As a slab loader's carriage travels, this bracket draws the end of its energy chain along; 30 are made a year, for wet dusty halls. Take the middle of the chain end's flat foot as datum: the foot is 100 mm wide, has two M6 threads 40 mm apart across the chain and must be held from below, and its middle lies 92 mm out from the carriage's side wall. That wall ends 21 mm short of the datum along the travel, reaches from 15 mm above the foot's underside to 50 mm below it, and offers M8 threads 50 and 120 mm back from the datum, 37 mm below. Chain and cables together weigh less than 100 N, which bounds the pull.

The chain ends beyond the carriage's wall, so the bracket has to reach both outward and past the wall's end. One bent plate does both.

It is S235, 6 mm thick, laser cut and folded once with an 8 mm inside radius. The shelf reaches 142 mm out, flush with the foot's far edge, and the leg hangs 50 mm down the wall. Both are 160 mm long, from 20 mm beyond the foot's screws to 20 mm behind the rear M8.

A 100 N load at 92 mm bends the shelf with 9.2 N m, or about 10 MPa. The same load along the travel twists the bracket on its two wall screws, 70 mm apart, with 131 N each.

The bend ends 14 mm from the wall and the foot begins at 42 mm, so it lies flat.

CAD program (CadQuery, mm):

```python
"""Tow bracket. Draws the travel energy chain.
The origin lies in the plane of the wall's face, 21 mm beyond the wall's end and 92 mm in from the middle of the chain end's foot and level with its underside; y points outward, z up, and -x back along the wall"""

from math import cos, radians, sin
import cadquery as cq

CLEAR = {5: 5.5, 6: 6.6, 8: 9, 10: 11, 12: 13.5, 16: 17.5, 20: 22}  # clearance holes, ISO 273 medium
BEAM_TUBE = (150, 300, 6)
BRIDGE_BOTTOM = 1465
BRIDGE_TOP = BRIDGE_BOTTOM + BEAM_TUBE[1]
X_SEAT = (50, 10)
BED = (44, 2)
X_BLOCK = (90, 42, 120, 93, 52, 72)
X_RAIL_Z = BRIDGE_TOP + X_SEAT[1] + BED[1]
DECK_Y = 470
SKIRT_Z = X_RAIL_Z + X_BLOCK[1]
LINK_P = 62.5
LINK_H = 45
LINK_W = 100
END_HOLES = (40, 20)
X_BEND, X_FIRST, X_CHAIN_AT = 30, 20, (720, 562, 1503)
X_HEADINGS = [0] * X_FIRST + list(range(X_BEND, 180, X_BEND)) + [180] * 17 + [176, 172] + [168] * 11
BRACKET_T, BRACKET_R = 6, 8
SIDES = (-1, 1)


def polar(radius, angle):
    return radius * cos(radians(angle)), radius * sin(radians(angle))


def pins_of(start, headings):
    """Where the hinge pins of an energy chain lie."""
    pins = [start]
    for heading in headings:
        (x, y, z), (dx, dz) = pins[-1], polar(LINK_P, heading)
        pins.append((x + dx, y, z + dz))
    return pins


X_PINS = pins_of(X_CHAIN_AT, X_HEADINGS)
TOW_Z = X_PINS[-1][2] - LINK_H / 2 - 0.5
TOW_SCREWS, TOW_HOLE_Z, TOW_RIM = (-120, -50), 1832, 20
TOW_OUT = X_CHAIN_AT[1] - DECK_Y
TOW_END, TOW_FOOT = TOW_OUT + LINK_W / 2, SKIRT_Z - TOW_Z
TOW_LENGTH = 2 * TOW_RIM - TOW_SCREWS[0]

part = (
    cq.Workplane("YZ", origin=(TOW_RIM, 0, 0))
    .polyline([
        (0, 0),
        (0, TOW_FOOT),
        (BRACKET_T, TOW_FOOT),
        (BRACKET_T, -BRACKET_T),
        (TOW_END, -BRACKET_T),
        (TOW_END, 0),
    ])
    .close()
    .extrude(-TOW_LENGTH)
)

# the bend, inside and outside
inner_corner = (TOW_RIM - TOW_LENGTH / 2, BRACKET_T, -BRACKET_T)
part = part.edges(cq.selectors.NearestToPointSelector(inner_corner)).fillet(BRACKET_R)
part = part.edges("|X and <Y and >Z").fillet(BRACKET_R + BRACKET_T)

chain_holes = (
    cq.Workplane("XY")
    .pushPoints([(0, TOW_OUT + s * END_HOLES[1]) for s in SIDES])
    .circle(CLEAR[6] / 2)
    .extrude(-BRACKET_T)
)
screw_holes = (
    cq.Workplane("XZ")
    .pushPoints([(u, TOW_HOLE_Z - TOW_Z) for u in TOW_SCREWS])
    .circle(CLEAR[8] / 2)
    .extrude(-BRACKET_T)
)

result = part.cut(chain_holes).cut(screw_holes)
```
